A crashing quadcopter often strikes the ground with the ends of its arms. Each end needs a guard that takes the scrapes and can be replaced.

- The arm's end is a flat pad, 4 mm thick. From the motor axis it is 16.8 wide at 0.5 inboard, ends in a 6 mm radius 12.4 outboard, and narrows to a 7 mm arm 16.5 inboard.
- The motor sits on the pad's top face; nothing may stand above that face.
- Its four M2 x 8 screws come from below, on 9 to 12 mm circles at 45° to the arm. At most 2 mm may lie under the pad.
- The pad has a 4.8 hole on the axis and a 3.5 hole 7.4 outboard; keep both open.
- The guard must stay on before any motor is fitted, and go on without tools.
- Knocks up to 100 N; wet grass; 60 °C in a parked car.
- 400 a year.

The guard has to cover the pad's edge and underside and hold itself on, so I make it a shoe: a C-shaped band on a sole. It is printed in PETG, sole down, which needs no mould or supports and stands 60 °C.

The band is 1.9 mm thick on the flanks and 2.5 mm at the tip, where knocks land. It stands 0.2 mm clear of the pad. Three beads, each 3 mm long, reach 0.15 mm into the pad's outline: one on each flank and one at the tip, where the band can spring. A tapered mouth leads the pad in.

The sole is 1.6 mm thick, so M2 x 8 screws still reach the motor and clamp the shoe as well. Between the band's free ends it thins to 1.0 mm and bends with them. The rim ends 0.2 mm below the pad's top, so the motor seats on the pad. Slots and holes repeat those above.

Each of the motor's screws has an M2 washer, 5 x 0.3, under its head and a dry thread-lock patch, and is tightened to 0.1 N m at most: 250 N on 11 mm² is 23 MPa, where PETG bears about 50. At 0.2 N m and without a washer, the screw would pull about 500 N, and its 3.8 mm head would bear on only 5 mm² beside the slot: 100 MPa. In a hot car the screws would slacken, and a motor could work loose. Even at 23 MPa the sole creeps at 60 °C and the clamp eases, so the patch is there to keep the screws from turning. Four washers and four patched screws are packed with each shoe, with the torque on the bag.

Sole and washer take 1.9 of the 2 mm allowed under the pad, which leaves 2.1 mm of screw in the motor. On the 9 mm circle the washers overlap the rim of the 4.8 hole by 0.4 mm, and leave 4.0 open on the axis.

The model, in CadQuery:

```python
"""Motor bumper. A shoe: a C-shaped band that grips the pad by three beads, on a sole with the pad's holes; z = 0 is the floor."""

import cadquery as cq

BASE_T = 4
BASE_Z = 1.6  # the frame stands on the soles of its bumpers
DECK_Z = BASE_Z + BASE_T
ARM_W = 7
PAD_HALF, PAD_WIDEST_X, PAD_TIP_X, PAD_TIP_R = 8.4, -0.5, 12.4, 6
PAD_NECK_X = -16.5
MOTOR_CIRCLES = (9, 12)  # standard M2 bolt circles of 11xx to 14xx motors
SHAFT_HOLE, TIP_HOLE, TIP_HOLE_X = 4.8, 3.5, 7.4
BUMPER_WALL, BUMPER_TIP_WALL, BUMPER_EDGE_R = 2.1, 2.7, 0.8
BUMPER_H = DECK_Z - 0.2  # its rim ends under the deck, so that a motor seats on the plate
BUMPER_END_X, BUMPER_END_HALF, BUMPER_TAIL_X = -10.8, 5.8, -10
BUMPER_PLAY, BUMPER_LEAD_IN = 0.2, 0.3  # the band stands this far clear of the pad, at its root and at its mouth
BUMPER_GRIP = 0.15  # a bead under the rim stands this far into the pad, where the band can spring out
BEAD_LAND, BEAD_RAMP, BEAD_L = 0.4, 0.6, 3  # one on each flank and one at the tip, far from the band's thin horns
RELIEF_X, RELIEF_DEPTH = -7.5, 0.6  # between the horns the sole is thinner, and bends with them
SOLE_SLOT_W = 2.4  # the motor's screws pass the sole, and clamp it under the pad by M2 washers, at 0.1 N m at most
BED_CHAMFER = 0.4


def pad_nose(half, tip_x, z=0.0):
    """The outer half of a motor pad's egg: a flank that runs into the tip's radius, on each side."""
    tip_r = PAD_TIP_R + half - PAD_HALF
    run = tip_x - tip_r - PAD_WIDEST_X
    flank_r = (run**2 + half**2 - tip_r**2) / (2 * (half - tip_r))
    share = flank_r / (flank_r - tip_r)
    x, y = PAD_WIDEST_X + run * share, half - flank_r + (flank_r - half) * share
    return (
        cq.Workplane("XY", origin=(0, 0, z))
        .moveTo(PAD_WIDEST_X, half)
        .radiusArc((x, y), flank_r)
        .threePointArc((tip_x, 0), (x, -y))
        .radiusArc((PAD_WIDEST_X, -half), flank_r)
    )


def pad_outline(inset=0.0, z=0.0):
    """A motor pad from its neck to its tip."""
    half, neck = PAD_HALF - inset, ARM_W / 2 - inset
    waist_x, waist_y = (PAD_WIDEST_X + PAD_NECK_X) / 2, (half + neck) / 2
    run, drop = PAD_WIDEST_X - waist_x, half - waist_y
    waist_r = (run**2 + drop**2) / (2 * drop)
    return (
        pad_nose(half, PAD_TIP_X - inset, z)
        .radiusArc((waist_x, -waist_y), waist_r)
        .radiusArc((PAD_NECK_X, -neck), -waist_r)
        .lineTo(PAD_NECK_X, neck)
        .radiusArc((waist_x, waist_y), -waist_r)
        .radiusArc((PAD_WIDEST_X, half), waist_r)
        .close()
    )


def motor_slots(width):
    """Four radial slots that span both bolt circles."""
    return (
        cq.Workplane("XY")
        .polarArray(sum(MOTOR_CIRCLES) / 4, 45, 360, 4)
        .slot2D((MOTOR_CIRCLES[1] - MOTOR_CIRCLES[0]) / 2 + width, width)
    )


def block(x, z, length, width, height):
    """A box that stands on z, centred on x."""
    return cq.Workplane("XY", origin=(x, 0, z)).box(length, width, height, centered=(True, True, False))


half = PAD_HALF + BUMPER_WALL
bead_top = BUMPER_H - BEAD_RAMP
bead_foot = bead_top - BEAD_LAND - BEAD_RAMP

bumper = (
    pad_nose(half, PAD_TIP_X + BUMPER_TIP_WALL)
    .tangentArcPoint((BUMPER_END_X, -BUMPER_END_HALF), relative=False)
    .tangentArcPoint((BUMPER_END_X, BUMPER_END_HALF), relative=False)
    .tangentArcPoint((PAD_WIDEST_X, half), relative=False)
    .close()
    .extrude(BUMPER_H)
)
bumper = bumper.faces(">Z").edges().fillet(BUMPER_EDGE_R)
bumper = bumper.faces("<Z").edges().chamfer(BED_CHAMFER)
bumper = bumper.cut(pad_outline(-BUMPER_PLAY, BASE_Z).extrude(bead_foot - BASE_Z))

# bead and lead-in
grip = cq.Solid.makeLoft(
    [
        pad_outline(-BUMPER_PLAY, bead_foot).val(),
        pad_outline(BUMPER_GRIP, bead_top - BEAD_LAND).val(),
        pad_outline(BUMPER_GRIP, bead_top).val(),
        pad_outline(-BUMPER_LEAD_IN, BUMPER_H).val(),
    ],
    True,
)
bumper = bumper.cut(cq.Workplane(obj=grip))

# the seat between the beads, and the opening for the arm
seat = (
    pad_outline(-BUMPER_PLAY, BASE_Z)
    .extrude(BASE_T)
    .cut(block(PAD_WIDEST_X, BASE_Z, BEAD_L, 2 * half, BASE_T))
    .cut(block(PAD_TIP_X, BASE_Z, BEAD_L, BEAD_L, BASE_T))
    .union(block(BUMPER_TAIL_X - PAD_HALF / 2, BASE_Z, PAD_HALF, 2 * half, BASE_T))
)
bumper = bumper.cut(seat)

# the relief between the horns
relief_z = BASE_Z - RELIEF_DEPTH
relief = (
    pad_outline(-BUMPER_PLAY, relief_z)
    .extrude(RELIEF_DEPTH)
    .intersect(block(RELIEF_X - PAD_HALF / 2, relief_z, PAD_HALF, 2 * half, RELIEF_DEPTH))
    .union(block(BUMPER_END_X - PAD_HALF / 2, relief_z, PAD_HALF, 2 * half, RELIEF_DEPTH))
)
bumper = bumper.cut(relief)

bumper = bumper.cut(motor_slots(SOLE_SLOT_W).extrude(BASE_Z))
bumper = bumper.cut(cq.Workplane("XY").circle(SHAFT_HOLE / 2).extrude(BUMPER_H))
bumper = bumper.cut(cq.Workplane("XY").moveTo(TIP_HOLE_X, 0).circle(TIP_HOLE / 2).extrude(BUMPER_H))

result = bumper
```
